In a prosthetic knee a spring pushes the thigh half straight through a thin bar, and this piece ties the bar's upper end to the aluminium head. Take the rear pivot as datum, with "up" along the head's mounting face and "out" square to it: the bar's 4 mm pin lies 7.6 mm out and 7.9 mm up, the head offers a groove with its floor at -5.6 mm, 6.2 mm wide until 19.5 mm up, with an M3 thread 16 mm up, and a link turns about the datum with a sleeve of 6.5 mm radius and a fork 7.2 mm wide. The bar is 2.5 mm thick with a 7 mm eye and swings on its pin, pushing with about 100 N at every stride, in damp and sweat; 2,000 a year.

The load is small and the room is tight, so the outline matters more than the strength. I cut it by laser from 6 mm stainless 304, which needs no die, then drill and ream it in a jig and cut the bar's slot with a slitting saw. At 6 mm it fits the groove closely and clears the link's fork by 0.6 mm on each side.

A foot 3.5 mm thick lies in the groove, whose walls stop it from turning, so one M3 screw through a 3.2 mm hole is enough. From the foot an arm reaches out to an eye of 3.7 mm radius. Its underside is cut back to pass the turning sleeve by about 0.6 mm.

A 2.7 mm slot splits the eye for the bar and runs 4.5 mm behind the pin, 1 mm more than the bar's eye needs. The pin is pressed into both arms, so it is held on each side of the bar.

The model, in CadQuery:

```python
"""Bar anchor."""

import math
import cadquery as cq

FLEXION_FACE = -4.1
CRANK, CRANK_ANGLE = 11, 46  # the bar's pin: its distance from the rear pivot, and its angle from "out" toward "up"
ANCHOR_WIDTH, ANCHOR_EYE_R, ANCHOR_FOOT, ANCHOR_FILLET, ANCHOR_HEEL, ANCHOR_TOE = 6, 3.7, 3.5, 1.5, cq.Vector(0.8, 8.1), 19  # the heel passes the link's sleeve
ANCHOR_GROOVE_DEPTH = 1.5
ANCHOR_SCREW_UP = 16
ANCHOR_HOLE = 3.2
BAR_SLOT, BAR_SLOT_BEYOND = 2.7, 4.5  # for the bar, and how far it runs behind the pin's centre
PIN_D = 4
PIN_SEAT_D = PIN_D - 0.02


def polar(radius, angle):
    return cq.Vector(radius * math.cos(math.radians(angle)), radius * math.sin(math.radians(angle)))


def bearing_of(v):
    return math.degrees(math.atan2(v.y, v.x))


def touch(point, centre, radius):
    """Where a line from point touches a circle that lies on its left."""
    reach = point - centre
    return centre + polar(radius, bearing_of(reach) + math.degrees(math.acos(radius / reach.Length)))


ANCHOR_FLOOR = FLEXION_FACE - ANCHOR_GROOVE_DEPTH
CRANK_AT = polar(CRANK, CRANK_ANGLE)


def anchor_outline():
    """As (out, up) from the rear pivot."""
    belly = touch(ANCHOR_HEEL, CRANK_AT, ANCHOR_EYE_R)
    return (
        cq.Workplane("XY")
        .moveTo(crown.x, crown.y)
        .lineTo(instep.x, instep.y)
        .lineTo(instep.x, ANCHOR_TOE)
        .lineTo(ANCHOR_FLOOR, ANCHOR_TOE)
        .lineTo(ANCHOR_FLOOR, ANCHOR_HEEL.y)
        .lineTo(ANCHOR_HEEL.x, ANCHOR_HEEL.y)
        .lineTo(belly.x, belly.y)
        .threePointArc((CRANK_AT.x + ANCHOR_EYE_R, CRANK_AT.y), (crown.x, crown.y))
        .close()
    )


crown = CRANK_AT + cq.Vector(0, ANCHOR_EYE_R)
instep = cq.Vector(ANCHOR_FLOOR + ANCHOR_FOOT, crown.y)

pin_seat = (
    cq.Workplane("XY")
    .center(CRANK_AT.x, CRANK_AT.y)
    .circle(PIN_SEAT_D / 2)
    .extrude(ANCHOR_WIDTH, both=True)
)
bar_slot = (
    cq.Workplane("XY")
    .box(2 * BAR_SLOT_BEYOND, 2 * CRANK, BAR_SLOT, centered=(False, True, True))
    .translate((CRANK_AT.x - BAR_SLOT_BEYOND, CRANK_AT.y, 0))
)
screw_hole = (
    cq.Workplane("YZ")
    .center(ANCHOR_SCREW_UP, 0)
    .circle(ANCHOR_HOLE / 2)
    .extrude(2 * CRANK, both=True)
)

anchor = (
    anchor_outline()
    .extrude(ANCHOR_WIDTH / 2, both=True)
    .edges("|Z")
    .edges(cq.selectors.NearestToPointSelector((instep.x, instep.y, 0)))
    .fillet(ANCHOR_FILLET)
    .cut(pin_seat)
    .cut(bar_slot)
    .cut(screw_hole)
)

result = anchor
```
